- Keeps crates of up to 100 kg from sliding on the metal load deck of a small factory cart.
- The deck is 456 mm wide and 607 mm long, with 31 mm rear corners and square front ones.
- Twelve countersunk M5 screws lie flush in it, 30 and 140 mm either side of the centre line, in rows 150.5, 366.5 and 517.5 mm from the front edge. They come out for service while the mat stays on.
- A plastic rim round the deck lies 1 mm below the deck's face, but can stray by some 2 mm. It must carry no load.
- The cart brakes at 1.3 m/s² and climbs 5 degrees.
- Oil, drinks and mop water are spilled on it.
- 300 a year.

Braking asks for a friction of 1.3 / 9.81 = 0.13, and the slope adds tan 5° = 0.09, which makes 0.22. Rubber gives more than that on dry crates, but under a film of oil its friction can fall to about 0.1, half of what is needed, and the crates would slide. So the mat's face is a coarse mineral-grit anti-slip sheet, 0.8 mm thick, bonded to 1.2 mm of NBR, which I choose because it stands up to oil. The oil gives way into the gaps between the grains, and their tips bite into the crates. With flanks at 30° to the mat, that bite alone gives a friction of 2/π × tan 30° = 0.37, oiled or not. The price is that the grit scuffs the crates' undersides. It must be brushed out when dirt fills it, and the mat renewed when it has worn smooth, and the cart's instructions must say so.

The 2 mm thickness puts the load surface 3 mm above the rim's nominal height. If the rim stands 2 mm high, the crates still clear it by 1 mm.

The outline is the deck's own, so no bare metal is left at the edges. Over each screw is a 12 mm hole. The head measures 11.2 mm, so the screw itself comes out through the mat, not just the key in.

The mat is cut from self-adhesive sheet with a steel-rule die, outline and holes in one stroke, which keeps the holes in line with the screws. The grit blunts the die, but at 300 strokes a year its rules are seldom renewed.

The part in CadQuery (millimetres):

```python
"""Deck mat.

Its underside is at z = 0 and the centre line at x = 0. The front edge lies at y = -262.5, and +y points to the rear.
"""

import cadquery as cq

SIDES = (1, -1)  # left, right


def both(*spots):
    """Each (x, y) on the left side and on the right."""
    return [(side * x, y) for side in SIDES for x, y in spots]


HALF_W, HALF_L = 235, 352
SEAM_Z = 184
TOP_Z = 358
WAIST = 4  # flanks and tail draw in toward the seam: draft
CORNER_R = 38
UPPER_SHEET = 5
SHEET = 3
BASE_Z = 80
BASE_TOP = BASE_Z + SHEET
TUBE_H = 40
SILL_X = 90
MAT_T = 2  # 1.2 of NBR under 0.8 of grit-faced sheet, measured to the grains' tips
MAT_HOLE_D = 12
DECK_T = 5
DECK_INSET = UPPER_SHEET + 2  # from the shell's tooled outside: its rim stays nearly as thick as the sheet
DECK_TOP = TOP_Z - MAT_T
DECK_Z = DECK_TOP - DECK_T
DECK_SCREW_X, DECK_SEAM_W = (30, 140), 3
CASTOR_X, CASTOR_Y = 168, (-236, 255)
CASTOR_H = 100
POSTS = {"front": (SILL_X, -112, BASE_TOP + TUBE_H), "middle": (192, 104, BASE_TOP), "rear": (CASTOR_X, CASTOR_Y[1], CASTOR_H + SHEET)}  # their feet
BAR_Y = [y for x, y, z in POSTS.values()]
BAR_TAPS = both(*((x, 0) for x in DECK_SCREW_X))
DECK_SCREWS = [(x, y) for y in BAR_Y for x, _ in BAR_TAPS]
MAST_FRONT = -324
MAST_BACK = -273
MAST_Y = (MAST_FRONT + MAST_BACK) / 2
FLANGE = (222, 66, 6)
DECK_SEAM_Y = MAST_Y + FLANGE[1] / 2  # behind it the deck lifts off

rise = (DECK_Z - SEAM_Z) / (TOP_Z - SEAM_Z)
drawn_in = WAIST * (1 - rise) + DECK_INSET
half_w = HALF_W - drawn_in
front_y = DECK_SEAM_Y + DECK_SEAM_W
tail_y = HALF_L - drawn_in

result = (
    cq.Workplane("XY", origin=(0, front_y, 0))
    .box(2 * half_w, tail_y - front_y, MAT_T, centered=(True, False, False))
    .edges("|Z and >Y")
    .fillet(CORNER_R - DECK_INSET)
    .faces(">Z")
    .workplane(origin=(0, 0, 0))
    .pushPoints(DECK_SCREWS)  # the screws come out through these
    .hole(MAT_HOLE_D)
)
```
